This part closes the gear train of a small servo and bolts it to the user's frame. z counts from its lower seam, y from the centre toward the cable end.
- Frame: cut-out 41.5 x 20.6; fixings on 49.5 x 10 with 4.6 holes, frame face at z 0. At most 60 long.
- Output axis y 10.2: bearing 6 x 10 x 2.5 at z 9.25 to 11.75, 55 N radial. An 8.8 arm hub turns above z 12.7; the arm sweeps above z 16.4.
- Gears: 17.5 across at y 10.2, z 1.7 to 5.7; 14.5 across at y -1.2, up to z 8.75; gear 2, 15.4 across at y -10.2, up to z 1.7, with a 5.3 pinion up to z 8.8.
- 1.5 pins end at z 10.3: y -1.2 (gear hub top z 7.7) and y -10.2 (z 8.8).
- A tab on the output gear, 7.2 radius, 2.4 wide, z 5.7 to 8.7, must stop 100 degrees either side of +y at 0.36 N m.
- Four 2 mm thread-forming screws on 15.6 x 36.2 reach z 5.4.
- Below: straight lips 18.4 x 39.1 outside, 1 high, ending 2.1 short of the screw axes.
- Label 16 x 10.2, 0.1 thick.
- 200,000 a year.

The frame's loads and the upper bearing meet in this part, so flanges, roof and bearing pocket are one moulding in PA6-GF30, parted at the seam. The roof is about 1.2 mm thick, 0.6 at the thinnest over a pin's end, and steps up where gears, pins and bearing need height.

- Flanges are 2.5 mm thick and 54.6 long. A closed 4.6 mm hole would leave 0.25 mm at the end, so each hole opens through a 2.6 mm slot.
- The bearing's outer ring is pressed into a 9.97 mm pocket. An 8.6 mm hole above it clears the inner ring.
- Bosses reach down to the gear hubs and leave 0.15 mm of end play. Their 1.52 mm bores let the case slide off the pins by hand.
- Two stop ribs take 0.36 / 0.00625 = 58 N from the tab, and a buttress backs each.
- Drafted 1.7 mm pilot holes take the screws, with about 5 mm of thread.
- The label lies in a recess 0.2 mm deep, so its edge is not rubbed.

The model, in FreeCAD:

```python
"""Top case. Heights count from the underside of the closed servo, 24.9 mm below this part's lower seam."""

import math
import FreeCAD as App
import Part
from FreeCAD import Vector

WIDTH, LENGTH, HEIGHT = 20.1, 40.8, 38
CORNER_R = 1.1
EDGE_R = 0.5
SHOULDER_CHAMFER = 0.5
DRAFT = 0.5
TOP_SEAM = 24.9
SHOULDER = 33.7
PLATFORM = 36
LABEL_RIM = 36.3
PLATFORM_W, PLATFORM_END, LABEL_END = 17.8, -14.3, -1.8
BULGE_R, BULGE_TOP = 6.3, 35.8
DISC_D, STEP_D, STEP_TOP, COLLAR_D, COLLAR_BORE = 19.8, 13.2, 37.1, 11.2, 9.4
FLANGE_SPAN, FLANGE_W, FLANGE_T, FLANGE_R = 54.6, 18.4, 2.5, 1.5
MOUNT_PITCH, MOUNT_HOLE, MOUNT_SLOT = (10, 49.5), 4.6, 2.6  # standard-size servo bay, 49.5 x 10
RIB_W, RIB_ROOT, RIB_TIP = 1.3, 2.1, 0.9
LABEL_W = 16
LABEL_L = 10.2
LABEL_RECESS = 0.2
WALL, INSIDE_R = 1.2, 0.35
GEAR_ROOM = (17.9, 38.5)  # in the top case
LIP_H = 1
LIP_INSET = 0.85
SCREW_PITCH = (15.6, 36.2)
SCREW_CLEAR, SCREW_PILOT, COLUMN_R = 2.2, 1.7, 2
SLIP = 0.02
BEARING_PRESS = 0.03
END_PLAY, GEAR_END_PLAY = 0.2, 0.15
STAGES = [(0.3, 9, 51, 0.4), (0.3, 10, 50, 0.3), (0.5, 8, 28, 0.4), (0.6, 10, 28, 0.3)]
CENTRES = [m * (pinion + wheel) / 2 for m, pinion, wheel, _ in STAGES]
OUTPUT_Y = 10.2
MIDDLE_Y = OUTPUT_Y - CENTRES[3]
MOTOR_Y = MIDDLE_Y - CENTRES[0]
FACES = (1, 2, 2.7, 4)  # face widths of the four wheels
OUTPUT_Z = 26.6
GEAR2_TOP, GEAR3_HUB_TOP = 33.7, 32.6  # thrust faces under the bosses of the top case
PIN_D = 1.5
PIN_TOP = 35.2
PIN_LEAD_IN = 0.2
LONG_BOSS_D = 4
SHORT_BOSS_D = 3.2
BEARING_OD = 10
BEARING_W = 2.5
BEARING_SEAT = BEARING_OD - BEARING_PRESS
UPPER_BEARING_Z = 34.15
SHAFT_HOLE = 8.6
HUB_TOP = UPPER_BEARING_Z - END_PLAY
SPLINE_Z = 37.6
TRAVEL, OVERTRAVEL = 180, 10
TAB_W = 2.4
STOP_L = 4
STOP_BUTTRESS = 2.8
SCREWS = [(i * SCREW_PITCH[0] / 2, j * SCREW_PITCH[1] / 2) for j in (-1, 1) for i in (-1, 1)]


def lean(height, angle=DRAFT):
    """What the draft takes off a wall over that height."""
    return height * math.tan(math.radians(angle))


def right_angled(corners):
    """An outline with square corners (x, y, radius), counter-clockwise, as a function of height and inset."""
    def outline(z, inset=0):
        points = [Vector(x, y, z) for x, y, _ in corners]
        count = len(points)
        bends = []
        for i, (_, _, radius) in enumerate(corners):
            u = (points[i] - points[i - 1]).normalize()
            v = (points[(i + 1) % count] - points[i]).normalize()
            turn = 1 if u.cross(v).z > 0 else -1
            p = points[i] + (v - u) * (turn * inset)
            if radius:
                r = radius - turn * inset
                bends.append([p - u * r, p + (v - u) * (r * (1 - math.sqrt(0.5))), p + v * r])
            else:
                bends.append([p])
        edges = []
        for i, bend in enumerate(bends):
            if len(bend) == 3:
                edges.append(Part.Arc(*bend).toShape())
            edges.append(Part.LineSegment(bend[-1], bends[(i + 1) % count][0]).toShape())
        return Part.Wire(edges)
    return outline


def rectangle(width, length, radius, y=0):
    a, b = width / 2, length / 2
    return right_angled([(-a, y - b, radius), (a, y - b, radius), (a, y + b, radius), (-a, y + b, radius)])


def drafted(outline, z, depth, angle=DRAFT):
    """The outline at height z, extruded up or down by depth and narrowing by the draft."""
    return Part.makeLoft([outline(z), outline(z + depth, lean(abs(depth), angle))], True, True)


def top_edges(shape):
    return max(shape.Faces, key=lambda f: f.CenterOfMass.z).Edges


def room(width, length, mouth, depth, radius=INSIDE_R):
    """A room of the case from the height of its mouth, up by depth, with a screw column in each corner."""
    a, b = width / 2, length / 2
    x, y = SCREW_PITCH[0] / 2 - COLUMN_R, SCREW_PITCH[1] / 2 - COLUMN_R
    r = radius + 0.15 if radius else 0
    outline = right_angled([
        (a, -y, r), (a, y, r), (x, y, COLUMN_R),
        (x, b, r), (-x, b, r), (-x, y, COLUMN_R),
        (-a, y, r), (-a, -y, r), (-x, -y, COLUMN_R),
        (-x, -b, r), (x, -b, r), (x, -y, COLUMN_R),
    ])
    hollow = drafted(outline, mouth, depth)
    if radius:
        hollow = hollow.makeFillet(radius, top_edges(hollow))
    return hollow


def disc(d, y, bottom, top, taper=2):
    height = top - bottom
    return Part.makeCone(d / 2, d / 2 - lean(height, taper), height, Vector(0, y, bottom))


def platform_outline(wall, start):
    """The raised part of the top case from y = start, with the disc round the output."""
    half, disc_r = PLATFORM_W / 2 - wall, DISC_D / 2 - wall
    corner_r, neck_r = 0.5, 2
    neck_x = half + neck_r
    neck_dy = math.sqrt((disc_r + neck_r) ** 2 - neck_x ** 2)
    neck_y = OUTPUT_Y - neck_dy
    sweep = math.atan2(neck_dy, neck_x)

    def outline(z, inset=0):
        r, n = corner_r - inset, neck_r + inset
        cx, cy, k = half - corner_r, start + corner_r, math.sqrt(0.5)
        side = [
            (cx, cy - r), (cx + r * k, cy - r * k), (cx + r, cy),
            (neck_x - n, neck_y),
            (neck_x - n * math.cos(sweep / 2), neck_y + n * math.sin(sweep / 2)),
            (neck_x - n * math.cos(sweep), neck_y + n * math.sin(sweep)),
        ]
        p = [Vector(x, y, z) for x, y in side]
        q = [Vector(-x, y, z) for x, y in side]
        curves = [
            Part.LineSegment(q[0], p[0]),
            Part.Arc(p[0], p[1], p[2]),
            Part.LineSegment(p[2], p[3]),
            Part.Arc(p[3], p[4], p[5]),
            Part.Arc(p[5], Vector(0, OUTPUT_Y + disc_r - inset, z), q[5]),
            Part.Arc(q[5], q[4], q[3]),
            Part.LineSegment(q[3], q[2]),
            Part.Arc(q[2], q[1], q[0]),
        ]
        return Part.Wire([c.toShape() for c in curves])
    return outline


def rounded_pad(pad, radius):
    return pad.makeFillet(radius, top_edges(pad))


flange_top, foot = TOP_SEAM + FLANGE_T, SHOULDER - 0.6
case = drafted(rectangle(WIDTH, LENGTH, CORNER_R), TOP_SEAM, SHOULDER - TOP_SEAM)
case = case.makeChamfer(SHOULDER_CHAMFER, top_edges(case))

# Platform, label rim, the bulge over gear 2 and the steps round the output
label_y = (PLATFORM_END + LABEL_END) / 2
rim = rectangle(PLATFORM_W + 0.04, LABEL_END - PLATFORM_END, 0.5, label_y)
for pad in (
    rounded_pad(drafted(platform_outline(0, LABEL_END - 2), foot, PLATFORM - foot, 2), 0.25),
    rounded_pad(drafted(rim, foot, LABEL_RIM - foot, 2), 0.2),
    rounded_pad(disc(2 * BULGE_R, MOTOR_Y, foot, BULGE_TOP), 0.2),
    rounded_pad(disc(STEP_D, OUTPUT_Y, foot, STEP_TOP, DRAFT), 0.25),
    rounded_pad(disc(COLLAR_D, OUTPUT_Y, PLATFORM, HEIGHT, DRAFT), 0.25),
):
    case = case.fuse(pad).removeSplitter()
label = rectangle(LABEL_W + 0.3, LABEL_L + 0.3, 0.6, label_y)
case = case.cut(Part.Face(label(LABEL_RIM)).extrude(Vector(0, 0, -LABEL_RECESS)))

# Mounting flanges with open holes, a root fillet and a rib each
flanges = rounded_pad(drafted(rectangle(FLANGE_W, FLANGE_SPAN, FLANGE_R), TOP_SEAM, FLANGE_T), 0.15)
case = case.fuse(flanges).removeSplitter()
for i in (-1, 1):
    for j in (-1, 1):
        x = i * MOUNT_PITCH[0] / 2
        hole = Part.makeCylinder(MOUNT_HOLE / 2, FLANGE_T, Vector(x, j * MOUNT_PITCH[1] / 2, TOP_SEAM))
        slot = Part.makeBox(MOUNT_SLOT, MOUNT_HOLE, FLANGE_T,
                            Vector(x - MOUNT_SLOT / 2, j * FLANGE_SPAN / 2 - MOUNT_HOLE / 2, TOP_SEAM))
        case = case.cut(hole.fuse(slot))

root = LENGTH / 2 - lean(FLANGE_T)
x = WIDTH / 2 - CORNER_R
bow = EDGE_R * (1 - math.sqrt(0.5))
right = [Vector(-x, root + EDGE_R, flange_top), Vector(-x, root + bow, flange_top + bow), Vector(-x, root, flange_top + EDGE_R)]
left = [Vector(p.x, -p.y, p.z) for p in right]
root_profile = Part.Wire([
    Part.LineSegment(left[0], right[0]).toShape(),
    Part.Arc(*right).toShape(),
    Part.LineSegment(right[2], left[2]).toShape(),
    Part.Arc(left[2], left[1], left[0]).toShape(),
])
case = case.fuse(Part.Face(root_profile).extrude(Vector(2 * x, 0, 0))).removeSplitter()

tip = FLANGE_SPAN / 2 - 0.05
rib_points = [(-tip, flange_top - 0.3), (tip, flange_top - 0.3), (tip, flange_top + RIB_TIP), (root, flange_top + RIB_ROOT),
              (-root, flange_top + RIB_ROOT), (-tip, flange_top + RIB_TIP), (-tip, flange_top - 0.3)]
rib_profile = Part.makePolygon([Vector(-RIB_W / 2, y, z) for y, z in rib_points])
case = case.fuse(Part.Face(rib_profile).extrude(Vector(RIB_W, 0, 0))).removeSplitter()

# Gear room and the rebate for the lips
case = case.cut(room(*GEAR_ROOM, TOP_SEAM, SHOULDER - WALL - TOP_SEAM))
rebate = 2 * (LIP_INSET - SLIP)
case = case.cut(room(WIDTH - rebate, LENGTH - rebate, TOP_SEAM, LIP_H + END_PLAY, 0))
ceiling = PLATFORM - WALL
case = case.cut(drafted(platform_outline(WALL, PLATFORM_END + WALL), SHOULDER - WALL, PLATFORM - SHOULDER, 1))
case = case.cut(disc(2 * (BULGE_R - WALL), MOTOR_Y, SHOULDER - WALL, ceiling, 1)).removeSplitter()

# Bearing pocket and pin seats
case = case.fuse(Part.makeCylinder(BEARING_OD / 2 + WALL, ceiling - HUB_TOP, Vector(0, OUTPUT_Y, HUB_TOP))).removeSplitter()
for y, gear_top, boss_d in ((MIDDLE_Y, GEAR3_HUB_TOP, LONG_BOSS_D), (MOTOR_Y, GEAR2_TOP, SHORT_BOSS_D)):
    mouth, seat = gear_top + GEAR_END_PLAY, (PIN_D + SLIP) / 2
    base = Vector(0, y, mouth)
    case = case.fuse(Part.makeCylinder(boss_d / 2, ceiling - mouth, base)).removeSplitter()
    case = case.cut(Part.makeCylinder(seat, PIN_TOP + END_PLAY - mouth, base))
    case = case.cut(Part.makeCone(seat + 1.5 * PIN_LEAD_IN, seat, PIN_LEAD_IN, base))

# Two buttressed stop ribs for the tab of the output gear
x, y = BEARING_OD / 2 + 0.3, TAB_W / 2
stop_outline = right_angled([(x, y, 0), (x + STOP_L, y, 0), (x + STOP_L, y + WALL, 0),
                             (x + WALL, y + WALL, 0), (x + WALL, y + STOP_BUTTRESS, 0), (x, y + STOP_BUTTRESS, 0)])
stop = drafted(stop_outline, ceiling, OUTPUT_Z + FACES[3] + 0.4 - ceiling)
mirrored_stop = stop.mirror(Vector(0, 0, 0), Vector(0, 1, 0))
for side, rib in ((-1, mirrored_stop), (1, stop)):
    rib.rotate(Vector(0, 0, 0), Vector(0, 0, 1), 90 + side * (TRAVEL / 2 + OVERTRAVEL))
    rib.translate(Vector(0, OUTPUT_Y, 0))
    case = case.fuse(rib).removeSplitter()

base = Vector(0, OUTPUT_Y, HUB_TOP)
case = case.cut(Part.makeCylinder(BEARING_SEAT / 2, BEARING_W + END_PLAY, base))
case = case.cut(Part.makeCone(BEARING_SEAT / 2 + 0.3, BEARING_SEAT / 2, 0.3, base))
case = case.cut(Part.makeCylinder(SHAFT_HOLE / 2, HEIGHT, base))
case = case.cut(Part.makeCylinder(COLLAR_BORE / 2, HEIGHT, Vector(0, OUTPUT_Y, SPLINE_Z - 0.3)))

# Pilot holes of the case screws
depth = SHOULDER - WALL - TOP_SEAM
for x, y in SCREWS:
    base = Vector(x, y, TOP_SEAM)
    case = case.cut(Part.makeCone(SCREW_PILOT / 2 + lean(depth / 2), SCREW_PILOT / 2 - lean(depth / 2), depth, base))
    case = case.cut(Part.makeCone(SCREW_CLEAR / 2, SCREW_PILOT / 2, 0.4, base))

result = case.removeSplitter()
Part.show(result)
```
